- Keeps a table tripod's foot from slipping on or scratching a desk.
- The foot's sole lies level when the leg stands 54° from vertical. It starts at a heel edge, where it meets the leg's underside, and runs about 4.9 mm toward the toe. The sole is about 7 mm wide at the heel edge and widens to about 13 mm toward the toe.
- A pocket opens at the sole, square to the leg's length: 2.6 mm along the leg, 5 mm across, 5.4 mm deep from the level of the heel edge. Its centre is 0.8 mm toward the toe from the heel edge, measured along the leg.
- When the leg is pushed in, a cover stops 3 mm short of the heel edge on the underside. The pad must not reach it.
- The stand's height allows 1 mm under the sole.
- Load: 17 N straight down at worst, plus sideways rubbing in use.
- Three per stand, so 300,000 a year. It has to stay on without being glued.

Grip on a smooth desk calls for rubber. Natural rubber, pressed in a mould that parts on the pad's middle plane, also lets the retaining plug have an undercut.

The pad is 1 mm thick under the sole and 8 mm wide. Its flat contact is 3.7 mm long, so 17 N gives 17 / (3.7 × 8) = 0.6 MPa, which is light for rubber. It wraps 2 mm round the heel edge and stops 1 mm short of the cover.

A plug of 2.6 × 5 mm, 4.2 mm long, goes into the pocket. Round it runs a ring 1.2 mm high that is 0.25 mm too large on every side. It squeezes in and holds the pad by friction. The plug's lower end is trimmed flush with the pad's underside, so the pad stands flat.

CAD program (CadQuery, mm):

```python
"""Foot pad, drawn in its place on the leg.

The origin is at the leg's hinge pin: x runs down the leg toward the toe, z square to it, away from the underside.
The heel edge lies at x = 150.0, z = -6.4.
"""

from math import radians, sin, tan
import cadquery as cq

DRAFT = 1
PLAY = 0.2  # between mouldings that slide, nest or latch
SPLAY = 54
SEAM_Z = -3.5
KEEL_Z = -8
COVER_WALL = 1.4
REACH = 154
LOWER_KEEL = KEEL_Z + COVER_WALL + PLAY
PAD_T, PAD_W, PAD_X, PAD_PLUG = 1, 8, 150.8, (2.6, 5)
HEEL_X = REACH - (SEAM_Z - LOWER_KEEL) * tan(radians(SPLAY))

rise, drop = cq.Vector(tan(radians(SPLAY)), 1) * 2.2, cq.Vector(0, -PAD_T / sin(radians(SPLAY)))
heel, back = cq.Vector(HEEL_X, LOWER_KEEL), cq.Vector(HEEL_X - 2, LOWER_KEEL)

pad = (
    cq.Workplane("XZ")
    .polyline([back + drop, heel + drop, heel + rise + drop, heel + rise, heel, back])
    .close()
    .extrude(PAD_W / 2, both=True)
)
plug = (
    cq.Workplane("XY", origin=(PAD_X, 0, LOWER_KEEL))
    .rect(*PAD_PLUG)
    .extrude(4.2, taper=DRAFT)
)
# ring that grips in the foot
ring = cq.Workplane("XY", origin=(PAD_X, 0, LOWER_KEEL + 2.8)).box(
    PAD_PLUG[0] + 0.5, PAD_PLUG[1] + 0.5, 1.2
)
# space under the sloping sole, where the plug would poke through
below = (
    cq.Workplane("XZ")
    .polyline([heel + drop, heel + drop + cq.Vector(rise.x, 0), heel + rise + drop])
    .close()
    .extrude(PAD_W / 2, both=True)
)

result = pad.union(plug).union(ring).cut(below)
```
